Under the bowl of a spin coater lie the motor and the mains electrics. Design the pan that catches whatever leaks past the bowl and sends it to the waste pipe.

Datum: spindle axis, and the top of the motor plate on which the pan lies.

- Spindle nose, 29.95 across, rises through the middle. An O-ring in the plate seals round it against the pan's underside.
- Four M4 motor screws clamp the pan, on a 58 circle at 0°, 90°, 180° and 270°, with bonded seals.
- Waste pipe, 18 outside, stainless, welded in 92.1 in front of the axis.
- Two stainless posts, 12 across, welded on at 91 left and right, carry the bowl.
- The roof's underside is 23.5 up. A sponge ring stuck to it, 212 inside, 224 outside and 6 thick, should be squeezed to 4 to 4.6.
- The bowl is 210 outside; its lowest edge is 19 up.

It meets photoresist, isopropanol and water. 120 a year.

The pan is round and shallow, with a sealing rim, which suits spinning: one piece without seams, over a simple former. Stainless 304, 1.5 mm thick, stands the liquids uncoated and welds to pipe and posts.

Its inside is 214 mm across, so the wall stands outside the bowl and meets the sponge ring within its width. The wall is 19.2 mm high, which leaves 4.3 mm for the sponge. The inside corner has a 4 mm radius, for the spinning roller and for the cloth.

Holes are drilled afterwards: 30.25 mm for the nose, 18.25 mm for the pipe and four of 4.5 mm for the screws. The close fit at the nose leaves the O-ring metal to press on.

The floor is flat, so it lies firmly on the motor plate. The price is that a thin film of liquid stays behind after a leak.

The model, in CadQuery:

```python
"""Drip pan. Parts the wet side from the electrics: what passes the deck, the bowl's screws or the spindle's well leaves by the waste pipe"""

from math import radians, tan
import cadquery as cq

CLEAR = {3: 3.4, 4: 4.5, 5: 5.5}
CABINET_H = 178
FOOT_H = 15
SHEET = 1.5  # thickness of pan, roof and brace
CHASSIS_T = 2
GASKET_GAP = 1
FLOOR_Z = FOOT_H + CHASSIS_T
TOP_Z = FOOT_H + CABINET_H
ROOF_Z = TOP_Z - GASKET_GAP
FALL = 2  # bowl and waste pipe slope toward their outlets
CROWN_Z = 194
DRAIN_AT = (0, -93)
PAN_D = 214
PAN_CORNER = 4
PAN_PLAY = 0.25
PAN_SEAL_GAP = 4.3
PIPE_D = 18
PILOT_D = 30
BOLT_CIRCLE = 58
PLATE_T = 10
PILLAR_L = 138.5
BRACE_Z = FLOOR_Z + PILLAR_L
PLATE_Z = BRACE_Z + SHEET
PAN_Z = PLATE_Z + PLATE_T
PAN_H = ROOF_Z - SHEET - PAN_SEAL_GAP - PAN_Z

PIPE_START = (DRAIN_AT[0], DRAIN_AT[1] + (CROWN_Z - PAN_Z) * tan(radians(FALL)))

pan = (
    cq.Workplane("XY")
    .circle(PAN_D / 2 + SHEET)
    .extrude(PAN_H)
    .faces("<Z")
    .edges()
    .fillet(PAN_CORNER + SHEET)
    .faces(">Z")
    .shell(-SHEET)
)

pan = (
    pan.copyWorkplane(cq.Workplane("XY", origin=(0, 0, SHEET)))
    .pushPoints([(0, 0)])
    .hole(PILOT_D + PAN_PLAY, SHEET)
    .polarArray(BOLT_CIRCLE / 2, 0, 360, 4)
    .hole(CLEAR[4], SHEET)
    .pushPoints([PIPE_START])
    .hole(PIPE_D + PAN_PLAY, SHEET)
)

result = pan
```
